Background: a robot finger closes when a screw drive pushes on a crank pin. This part turns the screw's rotation into that push. Datum: the pin's centre with the drive home; distances run back toward the motor.

- Pin: 2 mm, hardened, square to the rod. It also has to keep the part from turning.
- Screw: stainless, 4-40 UNC, reaching from 25.4 to 13.4 mm.
- Housing: bore 6 mm from 25.4 to 13.0 mm, then 4 mm to 11.3 mm, where it ends. A slot 3.2 mm wide, from 25.5 to 12.6 mm, opens it toward the circuit board, square to the pin.
- Travel: 8 mm outward in use; the housing's step at 13.0 mm must stop it soon after.
- A magnet, 2 mm across and 4 mm long, must ride along, pointing sideways at a circuit board 6.7 mm from the axis.
- Push 119 N driven, 294 N held.
- 800 a year.

The part is nut, rod and eye in one, turned from phosphor bronze, which runs well on a stainless screw.

The nut's head is 5.8 mm across and 3 mm long and slides in the 6 mm bore. It meets the housing's step after 9.1 mm, which makes it the end stop. The rod is 3.96 mm across for the 4 mm bore.

The thread goes 13.7 mm deep. With the drive home, the screw's tip stays 2 mm short of its end and cannot wedge there. The wall round the thread is 0.56 mm: 294 N / 5.96 mm² = 49 MPa.

The front end has flats 2.4 mm apart and a 2.03 mm hole for the pin. A 2.1 mm pocket in the head seats the magnet 1.9 mm from the axis, so its far end passes the board by 0.8 mm.

The model, in build123d:

```python
"""Finger rod, along z: the pin's centre lies at z = 59, and the motor toward -z. The pin runs along x; the magnet points to -y."""

from build123d import *

PLAY = 0.03  # over the pin, in the eye's hole
SLIP = 0.02  # off the rod's radius, so that it slides in its bore
FLOAT = 0.1  # over the magnet's diameter, in its pocket
PIN_D = 2
LONG_REACH = 59
SHOULDER_AT = 33.6
SCREW_D = 2.845
NUT_D = 5.8
NUT_L = 3
NUT_AT = SHOULDER_AT + 0.3
MAGNET_AT = NUT_AT + NUT_L / 2
ROD_D, EYE_W, EYE_NECK, EYE_ROUND, ROD_TAPPED = 4, 2.4, 2.3, 1.6, 13.7  # the screw stays clear of the tap's run-out, right to the nut's stop
ROD_MAGNET_D = 2
MAGNET_SEAT = 1.9
ABOVE = (Align.CENTER, Align.CENTER, Align.MIN)
FRONT = Plane.XZ  # sketches in (x, z); it looks toward -y
SIDE = Plane.YZ  # sketches in (y, z); it looks toward +x


def slab(face, start, end, plane=SIDE):
    """The face, drawn in the plane, swept from start to end along the plane's normal."""
    return Solid.extrude(plane.offset(start) * face, plane.z_dir * (end - start))


def across(face, width):
    return slab(face, -width / 2, width / 2)


def deep(face, y0, y1):
    return slab(face, -y1, -y0, FRONT)


def disc(at, d):
    return Face(Wire.make_circle(d / 2, Plane((*at, 0))))


def bore(at, d, length=40):
    return across(disc(at, d), length)


reach = LONG_REACH

r = ROD_D / 2 - SLIP
with BuildPart() as part:
    with Locations((0, 0, NUT_AT)):
        Cylinder(NUT_D / 2, NUT_L, align=ABOVE)
        Cylinder(r, reach + r - NUT_AT, align=ABOVE)
        Cylinder(SCREW_D / 2, ROD_TAPPED, align=ABOVE, mode=Mode.SUBTRACT)
    fillet(part.edges().sort_by(Axis.Z)[-1], EYE_ROUND)
    with BuildSketch(Plane.XY.offset(reach - EYE_NECK)):
        Circle(NUT_D)
        Rectangle(EYE_W, NUT_D, mode=Mode.SUBTRACT)
    extrude(amount=2 * EYE_NECK, mode=Mode.SUBTRACT)
    add(bore((0, reach), PIN_D + PLAY), mode=Mode.SUBTRACT)
    add(deep(disc((0, MAGNET_AT), ROD_MAGNET_D + FLOAT), -NUT_D, -MAGNET_SEAT), mode=Mode.SUBTRACT)

result = part.part
```
